This rail is the side of a robot's forearm that carries the wrist servo, and through it the tool. Datum: the elbow axis, x along the forearm; the wrist axis is at x = 164.

1. Micro servo: body 22.8 × 12.2 mm, its middle at x = 158.5. It goes through the rail from the inner side until its ears lie on the inner face. The ears' holes are 28 mm apart on the centreline. Its thin lead, at one end of the body, has to go through with it.
2. At the rear the rail is held between two blocks, 22.5 mm high. They end at x = 60 and slant at the rear, from x = 31 (upper edge) to 40 (lower edge).
3. Four 2.2 mm tapping screws enter there from outside: at x = 42.5 and 52.5 on the centreline, and at x = 47.5, 6.5 mm above and below it.
4. The wrist servo stalls at 0.18 N m.
5. To clear the bench, end within 35 mm of the wrist axis.

One piece, used indoors.

A long flat bar with one opening suits the router, and 6 mm MDF is strong and stiff enough. The ear bolts, one at each end of the opening, bring in the stall torque as a couple of 180 / 28 = 6.4 N. The strips above and below the opening carry about 3.2 N each, which bends their ends with 3.2 × 23.7 / 2 = 38 N mm. Where a strip is lowest, 5.3 mm, its section modulus is 6 × 5.3² / 6 = 28 mm³, so the stress is 38 / 28 = 1.4 MPa; MDF breaks at about 20. The strips give by only 0.02 mm.

The opening is 23.7 × 12.7 mm. The 0.9 mm of extra length lets the lead slip through beside the body. More than 5 mm of board remains above and below it.

Only 1.25 mm of board is left between the opening and each ear hole. A screw cutting its thread there would split it, so the holes are 1.8 mm clearance for M1.6 bolts with nuts.

The rear end follows the blocks' outline, for full glue faces, and its four holes are 1.6 mm pilots in which the tapping screws bite. From 22.5 mm at the blocks the rail grows to 24.5 mm at the nose, which is a slanted arc with rounded corners and ends about 24 mm past the wrist axis.

The model, in FreeCAD:

```python
"""Servo rail."""

import math

import FreeCAD as App
import Part
from FreeCAD import Vector

FOREARM = 164
BOARD = 6
CORNER = 1.6  # inside corners take a 3 mm router bit
SERVO_PLAY = 0.5
CLEAR_M16 = 1.8
MICRO_L = 22.8
MICRO_W = 12.2
MICRO_MID = 5.5
MICRO_PITCH = 28
BLOCK_W = 22.5
NOSE_W = 24.5
BLOCK_REAR, BLOCK_FRONT = (31, 40), 60  # rear end at the upper and the lower edge
BLOCK_SCREWS_AT = 47.5
BLOCK_DIAMOND = (5, 6.5)
BLOCK_PILOT = 1.6
NOSE, NOSE_R, NOSE_CROWN_R, NOSE_TIP_R = (171, 189), 50, 14, 3  # upper and lower end of the nose arc
MICRO_OPENING = (MICRO_L + 0.9, MICRO_W + SERVO_PLAY)  # long enough to pass the lead


def near(shape, point):
    middle = point + Vector(0, 0, BOARD / 2)
    return min(shape.Edges, key=lambda e: e.CenterOfMass.distanceToPoint(middle))


BLOCK_OUTLINE = [(BLOCK_FRONT, BLOCK_W / 2), (BLOCK_REAR[0], BLOCK_W / 2), (BLOCK_REAR[1], -BLOCK_W / 2), (BLOCK_FRONT, -BLOCK_W / 2)]
BLOCK_SCREWS = [(BLOCK_SCREWS_AT + i * BLOCK_DIAMOND[0], k * BLOCK_DIAMOND[1]) for i, k in ((-1, 0), (0, -1), (1, 0), (0, 1))]
MICRO_SCREWS = [(FOREARM - MICRO_MID + s * MICRO_PITCH / 2, 0) for s in (-1, 1)]


def drill(points, diameter):
    return [Part.makeCylinder(diameter / 2, BOARD + 2, Vector(x, y, -1)) for x, y in points]


def rail_blank(hole):
    crown, tip = Vector(NOSE[0], NOSE_W / 2, 0), Vector(NOSE[1], -NOSE_W / 2, 0)
    chord = tip - crown
    sagitta = NOSE_R - math.sqrt(NOSE_R**2 - (chord.Length / 2) ** 2)
    outward = Vector(-chord.y, chord.x, 0).normalize()
    nose_mid = (crown + tip) * 0.5 + outward * sagitta

    outline = Part.makePolygon([crown] + [Vector(x, y, 0) for x, y in BLOCK_OUTLINE] + [tip])
    nose = Part.Arc(tip, nose_mid, crown).toShape()
    blank = Part.Face(Part.Wire(outline.Edges + [nose])).extrude(Vector(0, 0, BOARD))
    blank = blank.makeFillet(NOSE_CROWN_R, [near(blank, crown)])
    blank = blank.makeFillet(NOSE_TIP_R, [near(blank, tip)])
    return blank.cut(drill(BLOCK_SCREWS, hole))


blank = rail_blank(BLOCK_PILOT)

length, width = MICRO_OPENING
opening = Part.makeBox(length, width, BOARD + 2, Vector(FOREARM - MICRO_MID - length / 2, -width / 2, -1))
opening = opening.makeFillet(CORNER, [e for e in opening.Edges if abs(e.CenterOfMass.z - BOARD / 2) < 0.01])
rail = blank.cut(opening)

# bolted through, since a thread would split the board so near the opening
rail = rail.cut(drill(MICRO_SCREWS, CLEAR_M16))

result = rail
Part.show(result)
```
